On the end of a crawler's trailing axle, something has to hold the wheel's bearings on and keep grit off them. That is this part.

Zero is the wheel's outer face, outward positive. The bearing's inner ring, 20 mm bore and 27 mm outside, ends at zero; the axle stops at -0.5 with an M8 thread 17 mm deep. The bearing's outer ring, 42 mm across, and the wheel turn round it. An M8x16 button-head screw, head 14 mm across, clamps with about 10 kN. The inner rings must be clamped, but nothing may touch the wheel.

The fender ends at +12, and the screw's head should stay inside that. Hull washing throws salt water and paint chips at it. 600 a year.

It is a washer and a shield, both round, so I turn it from 6061 bar and tumble the edges.

A raised seat, 26 mm across and 0.5 mm high, presses on the bearing's inner ring only. Since the axle stops 0.5 mm short, the screw clamps the bearings and not the axle's end. The clamp bears on 217 mm² of ring at 46 MPa.

From the seat the cap widens to 46 mm, 2 mm past the 42 mm bearing on each side, and runs 0.5 mm clear of the turning wheel. That narrow gap stops chips; the bearing's own seal stops the water.

A recess 30 mm across and 2 mm deep leaves a 2.5 mm floor under the screw's head. Round the edge of the head, 14 mm across, that floor sees 10,000 / (π x 14 x 2.5) = 91 MPa in shear; dishing under the screw's head strains it more, so the tightening torque is to be tested. The M8x16 screw then has 13 mm of thread in the axle, and its head ends about 7 mm out, well inside the fender.

The model, in build123d:

```python
"""Hub cap."""

from build123d import *

CLEAR = {3: 3.4, 4: 4.5, 5: 5.5, 6: 6.6, 8: 9}
HUB_CAP_D = 46
SPACER_D = (21, 26)


def outline(points, plane=Plane.XY, radius=0):
    with BuildSketch(plane) as sketch:
        with BuildLine():
            Polyline(*points, close=True)
        make_face()
        if radius:
            fillet(sketch.vertices(), radius)
    return sketch.sketch


def turn(section, mode=Mode.ADD):
    """Revolves a half section of (diameter, z) about z."""
    revolve(outline([(d / 2, z) for d, z in section], Plane.XZ), Axis.Z, mode=mode)


SHIELD_GAP = 0.5  # the cap shields the bearing's seal, and runs this clear of the wheel
HUB_CAP_SEAT = 2.5
HUB_CAP_SECTION = [(CLEAR[8], 0), (SPACER_D[1], 0), (SPACER_D[1], SHIELD_GAP), (HUB_CAP_D, SHIELD_GAP), (HUB_CAP_D, 3.5), (HUB_CAP_D - 2, 4.5), (30, 4.5), (30, HUB_CAP_SEAT), (CLEAR[8], HUB_CAP_SEAT)]
section = HUB_CAP_SECTION

with BuildPart() as part:
    turn(section)

result = part.part
```
